Each of the twelve teeth in a motor needs one coil of nine turns, 240,000 coils a year. Current is 20 A continuous and 40 A peak; resistance must stay below 11 mΩ at 20 °C.

Take z = 0 at the stack's rear end; the stack runs to z = 40. With its film the tooth is 6.7 mm wide, and a moulded cap adds 2.8 mm at each end. Along the tooth there is room from radius 25.6 to 33.5.

The next teeth stand 30° away on both sides and carry the same coil. The wire enters from the bore, through an opening 2.4 mm wide midway between teeth.

Both ends must pass through a circuit board and be soldered behind it. The board lies from z = -7.8 to -9.4, and its holes are 1.9 mm.

The slot opening limits the wire, and the resistance asks for as much copper as will pass. I take enamelled copper of 1.5 mm: about 1.02 m gives 0.0172 × 1.02 / 1.77 = 9.9 mΩ. A hook winder lays it on the tooth.

Five turns go out along the tooth at 1.55 mm pitch, 7.7 mm in all, and four come back on top. The place nearest the opening stays empty in the second layer. Filled on both neighbours, it would leave 1.2 mm between them, and the wire could not get through.

The inner layer bends at 2 mm radius, the outer at 3.55 mm. Where the second layer starts it climbs over the crossing below and reaches 7.4 mm behind the stack, just under the board. Both ends run straight to z = -10.4, 1 mm through the board, and are pointed to find their holes. Their last 3 mm are stripped of enamel before the board goes on, so that the solder takes.

CAD program (OpenSCAD, mm):

```openscad
// Coil; x = 0 is the middle of its first turn, 26.45 mm from the motor's axis.

$fn = 96;

SHEET = 0.5;
SHEETS = 80;
STACK = SHEET * SHEETS;
TOOTH = 6.2;
LINER = 0.25;
CAP = 2.8;
WIRE = 1.5;
WIRE_PITCH = 1.55;
WIRE_BEND = 2;
INNER_TURNS = 5;
// a pointed lead finds its hole from 0.6 off
WIRE_PLAY = 0.02;
LEAD_LENGTH = 10.4;
LEAD_POINT = 0.4;

// The wire's corners (x along the tooth, z along the stack) and their bend radii:
// out in the first layer, back in the second.
side = [for (layer = [0, 1]) TOOTH / 2 + LINER + WIRE_PLAY + WIRE / 2 + layer * WIRE_PITCH];
over = [for (layer = [0, 1, 2]) CAP + WIRE_PLAY + WIRE / 2 + layer * WIRE_PITCH];
bend = [WIRE_BEND, WIRE_BEND + WIRE_PITCH];
turns = [
    for (k = [0 : INNER_TURNS - 1]) [k, 0],
    for (k = [INNER_TURNS - 1 : -1 : 1]) [k, 1]
];

function turn_corners(n) =
    let (layer = turns[n][1], x = turns[n][0] * WIRE_PITCH)
    [
        for (way = [1, -1]) [[x, way * side[layer], STACK + over[layer]], bend[layer]],
        if (n + 1 < len(turns))
            let (
                k_next = turns[n + 1][0],
                layer_next = turns[n + 1][1],
                // the second layer's first turn climbs over the crossing
                rise = over[n == INNER_TURNS ? 2 : layer_next]
            )
            each [
                [[x, -side[layer], -rise], bend[layer]],
                [[k_next * WIRE_PITCH, side[layer_next], -rise], bend[layer_next]]
            ]
    ];

corners = [
    [[0, side[0], -LEAD_LENGTH], 0],
    for (n = [0 : len(turns) - 1]) each turn_corners(n),
    [[WIRE_PITCH, -side[1], -LEAD_LENGTH], 0]
];
last = len(corners) - 1;

// Direction of each straight leg; successive legs are square to each other.
legs = [for (i = [0 : last - 1])
    let (d = corners[i + 1][0] - corners[i][0]) d / norm(d)];

// Vector u, carried t degrees round the bend from direction a to direction b.
function turned(u, a, b, t) =
    let (axis = cross(a, b))
    (u * axis) * axis + (u * b) * (b * cos(t) - a * sin(t));

// A vector across leg i, carried along the wire so that it never twists.
function across(i) =
    i == 0 ? [1, 0, 0] : turned(across(i - 1), legs[i - 1], legs[i], 90);

// Points round the wire at p, which runs along dir.
function ring(p, dir, u, r, sides) =
    let (v = cross(dir, u))
    [for (j = [0 : sides - 1])
        let (a = 360 * j / sides) p + r * (u * cos(a) + v * sin(a))];

function bend_rings(i, sides, steps) =
    let (
        a = legs[i - 1],
        b = legs[i],
        u = across(i - 1),
        r = corners[i][1],
        centre = corners[i][0] + r * (b - a)
    )
    [for (s = [0 : steps])
        let (t = 90 * s / steps)
        ring(centre + r * (a * sin(t) - b * cos(t)),
             a * cos(t) + b * sin(t), turned(u, a, b, t), WIRE / 2, sides)];

module coil() {
    sides = $fn / 2;
    steps = $fn / 4;
    start = corners[0][0];
    end = corners[last][0];
    first_leg = legs[0];
    last_leg = legs[last - 1];
    u_end = across(last - 1);

    rings = [
        ring(start, first_leg, across(0), WIRE / 2 - LEAD_POINT, sides),
        ring(start + first_leg * LEAD_POINT, first_leg, across(0), WIRE / 2, sides),
        for (i = [1 : last - 1]) each bend_rings(i, sides, steps),
        ring(end - last_leg * LEAD_POINT, last_leg, u_end, WIRE / 2, sides),
        ring(end, last_leg, u_end, WIRE / 2 - LEAD_POINT, sides)
    ];
    top = (len(rings) - 1) * sides;

    polyhedron(
        points = [for (r = rings) each r],
        faces = [
            [for (j = [0 : sides - 1]) j],
            for (k = [0 : len(rings) - 2], j = [0 : sides - 1])
                let (p = k * sides + j, q = k * sides + (j + 1) % sides)
                each [[q, p, p + sides], [q, p + sides, q + sides]],
            [for (j = [sides - 1 : -1 : 0]) top + j]
        ],
        convexity = 20
    );
}

coil();
```
